Please design the clamp that holds a hub motor's fixed axle in its suspension arm on an indoor robot.

The axle is 15 mm in diameter, with a flat 6.5 mm above its centre. It lies in an aluminium saddle, 28 mm long along the axle and 48 mm across it, whose top is 6.3 mm above the axle's centre. Measured from the saddle's middle, the flat runs from 18 mm inboard to 15 mm outboard, where the motor's shoulder begins. The saddle has four M5 threads, at 8 mm either way along the axle and 16 mm either way across it.

The motor's peak torque is 10 N·m, and the axle must not turn. Wheels are changed in service, so it has to come off from above. Dry indoor air. 1,200 a year.

The flat is 7.5 mm wide, so it can resist turning only with a lever of 3.7 mm. Holding 10 N·m therefore takes about 2.7 kN of clamp force, with friction left out.

The flat stands 0.2 mm above the saddle. A stiff, flat plate rests on the axle alone, and all the screw force reaches it. I make the cap 10 mm thick in S235. Spanning the 32 mm between screw rows, 2.7 kN bends it to about 43 MPa (2,700 × 32 / 4 over 500 mm³), so the screws can be tightened to four times that before the plate nears yield.

It is 48 mm across the axle, like the saddle, and 30 mm along it, so it bears on the flat right up to the motor's shoulder. Corners are rounded by 4 mm.

The outline is laser-cut. The four 5.5 mm holes are drilled in a jig, square through the thick plate, and the cap is tumbled and zinc plated.

CAD program (CadQuery, mm):

```python
"""Axle cap. X runs along the axle and Y across it, from the saddle's middle; z = 0 is the cap's top, 16.5 above the axle's centre."""

import cadquery as cq


def grid(w, h, x=0, y=0):
    return [(x + i * w / 2, y + j * h / 2) for j in (-1, 1) for i in (-1, 1)]


CLEAR = {3: 3.4, 4: 4.5, 5: 5.5, 6: 6.6, 8: 9}  # clearance holes
SWING_W = 28
SADDLE_L = 48
CAP_T, CAP_HOLES = 10, grid(16, 32)

cap = (
    cq.Workplane("XY")
    .rect(SWING_W + 2, SADDLE_L)
    .extrude(-CAP_T)
    .edges("|Z")
    .fillet(4)
    .faces(">Z")
    .workplane(origin=(0, 0, 0))
    .pushPoints(CAP_HOLES)
    .hole(CLEAR[5])
)

result = cap
```
